A 12 mm thick upright post carries the overhung arm of a small robot, and this piece braces the post's front face against the bed it stands on. From the corner where post and bed meet, on the brace's middle plane, the post has M6 clearance holes 34 and 66 mm up, and the bed has M6 clearance holes 16 and 54 mm forward with a 4 mm dowel standing 6 mm proud at 35; two small sensor screws behind the brace, 25.5 and 40.5 mm forward and 23.5 mm up, must stay reachable with a key from its open side, and a motor hangs 101 mm above the bed. If work jams, the arm is pushed forward with 250 N as far as 385 mm to one side, which twists the post about the vertical and rocks it. We build 50 a year.

The post is weak in two ways: it is thin front to back, and it twists easily. A plate standing at right angles to it helps with both. At the bed the footing grows from 12 mm deep to 78 mm, and a second 12 mm strip shares the twist of 250 x 0.385 = 96 N·m.

I make it from 12 mm 6061, milled in outline. That thickness leaves 3 mm of metal each side of the M6 threads in its edges. It is 66 mm long and 82 mm high, which leaves 19 mm below the motor. The front edge slopes from a 20 mm toe to a 12 mm top, since the corner cut away would carry little.

Threads are 14 mm deep from below and 15 mm from behind, all in the edges, so no screw head lies on the faces. A 7 mm deep hole takes the dowel. Two 6.6 mm holes let a key through to the sensor's screws.

The part in build123d (millimetres):

```python
"""Gusset."""

from build123d import *

PITCH = {2.5: 0.45, 3: 0.5, 4: 0.7, 5: 0.8, 6: 1, 8: 1.25, 12: 1}  # M12 is the fine thread
DOWN = (0, 0, -1)
REAR = (0, 1, 0)
BASE_H = 20
FOOT_H = 16
DECK_Z = FOOT_H + BASE_H
FIELD, OVERTRAVEL, SLIDE_START = 200, 7, 39  # the carriage's centre at the free end of its stroke
STROKE = FIELD + 2 * OVERTRAVEL
BLOCK_XS = (-17.5, 17.5)
MAGNET_X = BLOCK_XS[0]
MAGNET_Z = 23.5
SENSOR_PITCH = 15
SENSOR_REACH, OVERRUN = 5.5, 5  # a sensor trips so far before the magnet is opposite, and so far before the buffer
SENSOR_XS = (SLIDE_START + MAGNET_X + OVERRUN - SENSOR_REACH, SLIDE_START + STROKE + MAGNET_X - OVERRUN + SENSOR_REACH)
BED_T = 10
BED_Z = DECK_Z + BED_T
ARM_REAR = 366
Y_AXIS_START = 97
POST_T = 12
POST_RIGHT = 444
GUSSET_L, GUSSET_H, GUSSET_TOE, GUSSET_TOP = 66, 82, 20, 12
GUSSET_X = POST_RIGHT - POST_T / 2
GUSSET_FEET, GUSSET_DOWEL, GUSSET_SCREW_ZS = [(GUSSET_X, 312), (GUSSET_X, 350)], (GUSSET_X, 331), (80, 112)
KEY_WAY_D = 6.6  # a key reaches the Y limit sensor's screws through the gusset


def facing(way, points):
    """A place at each point, with its z axis along way."""
    return [Location(Plane(point, z_dir=way)) for point in points]


SENSOR_SCREW_XS = [x + k * SENSOR_PITCH / 2 for x in SENSOR_XS for k in (-1, 1)]


def drilled(places, d, depth=None):
    with Locations(*places):
        Hole(d / 2, depth)


def tapped(places, size, depth):
    """A blind thread; its core hole goes three pitches deeper."""
    with Locations(*places):
        Hole(size / 2, depth)
        Hole((size - PITCH[size]) / 2, depth + 3 * PITCH[size])


def holes(points, d):
    """Round holes in the open sketch."""
    with Locations(*points):
        Circle(d / 2, mode=Mode.SUBTRACT)


with BuildPart() as gusset:
    with BuildSketch(Plane.YZ):
        Polygon((-GUSSET_L, 0), (0, 0), (0, GUSSET_H), (-GUSSET_TOP, GUSSET_H), (-GUSSET_L, GUSSET_TOE), align=None)
        holes([(Y_AXIS_START + x - ARM_REAR, MAGNET_Z) for x in SENSOR_SCREW_XS[2:]], KEY_WAY_D)
    extrude(amount=POST_T / 2, both=True)
    tapped(facing(DOWN, [(0, y - ARM_REAR, 0) for _, y in GUSSET_FEET]), 6, 14)
    drilled(facing(DOWN, [(0, GUSSET_DOWEL[1] - ARM_REAR, 0)]), 4, 7)
    tapped(facing(REAR, [(0, 0, z - BED_Z) for z in GUSSET_SCREW_ZS]), 6, 15)

result = gusset.part
```
